Restaurant guests take their dishes from this part, one of two on each serving robot, 400 a year in all.

Datum: centre of the underside; y toward the robot's body.
- It must hold 5 kg on at least 400 x 300 mm and keep small spills in.
- It lies on a flat metal frame, 450 x 324 mm, centred at y = 15, with rails 26 mm wide at the sides and 20 mm at the ends.
- The frame has 5.5 mm holes at x = ±215, y = 5 and 168, for fixing from below.
- Side plates stand 474 mm apart. The robot's thumb lies over each side edge, 15.6 mm above the frame.
- A guest may lean on the front edge with 300 N.
- It is taken off and washed daily, without tools, and touched by hands all round.

A shallow dish with a rim suits vacuum forming, and 400 a year needs only a simple tool. ABS sheet is tough, washable and white right through, so scratches do not show as they would in paint.

The dish is 472 x 376 mm, 1 mm clear of each side plate, and 15 mm high, which leaves 0.6 mm under the thumbs. Walls slope by 10° to leave the tool and wipe clean. Inside, about 455 x 359 mm is flat.

The front edge overhangs the frame by 41 mm. With 300 N spread over 150 mm of width, a 5 mm floor sees 300 x 41/(150 x 25/6) = 20 MPa, about half of what ABS bears, before counting the rim's help. The rim's edges are rounded to 2 mm on the router. Four 5.1 mm holes take bonded, closed threaded posts, so thumb screws from below hold the tray and no liquid gets through.

CAD program (build123d, mm):

```python
"""Tray."""

import math
from build123d import *

SIDES = (1, -1)  # left, right
TRAY_W, TRAY_D, TRAY_H, TRAY_R, TRAY_WALL, TRAY_DRAFT, TRAY_RIM_R = 472, 376, 15, 26, 5, 10, 2
TRAY_SCREWS = [(side * 215, y) for y in (168, 5) for side in SIDES]
TRAY_POST_HOLE = 5.1


def inset(outline, by):
    """A rounded rectangle, smaller all round by so much."""
    width, depth, radius = outline
    with BuildSketch() as smaller:
        RectangleRounded(width - 2 * by, depth - 2 * by, radius - by)
    return smaller.sketch


def tray_dish(wall=0, over=0):
    margin = (TRAY_H - wall) * math.tan(math.radians(TRAY_DRAFT)) + wall / math.cos(math.radians(TRAY_DRAFT))
    with BuildPart() as dish:
        with BuildSketch(Plane.XY.offset(wall)):
            add(inset((TRAY_W, TRAY_D, TRAY_R), margin))
        extrude(amount=TRAY_H - wall + over, taper=-TRAY_DRAFT)
        fillet(dish.edges().group_by(Axis.Z)[0], TRAY_WALL + 2 - wall)
    return dish.part


with BuildPart() as tray:
    add(tray_dish())
    add(tray_dish(TRAY_WALL, 2), mode=Mode.SUBTRACT)
    fillet(tray.edges().group_by(Axis.Z)[-1], TRAY_RIM_R)
    with Locations(*TRAY_SCREWS):
        Hole(TRAY_POST_HOLE / 2)

result = tray.part
```
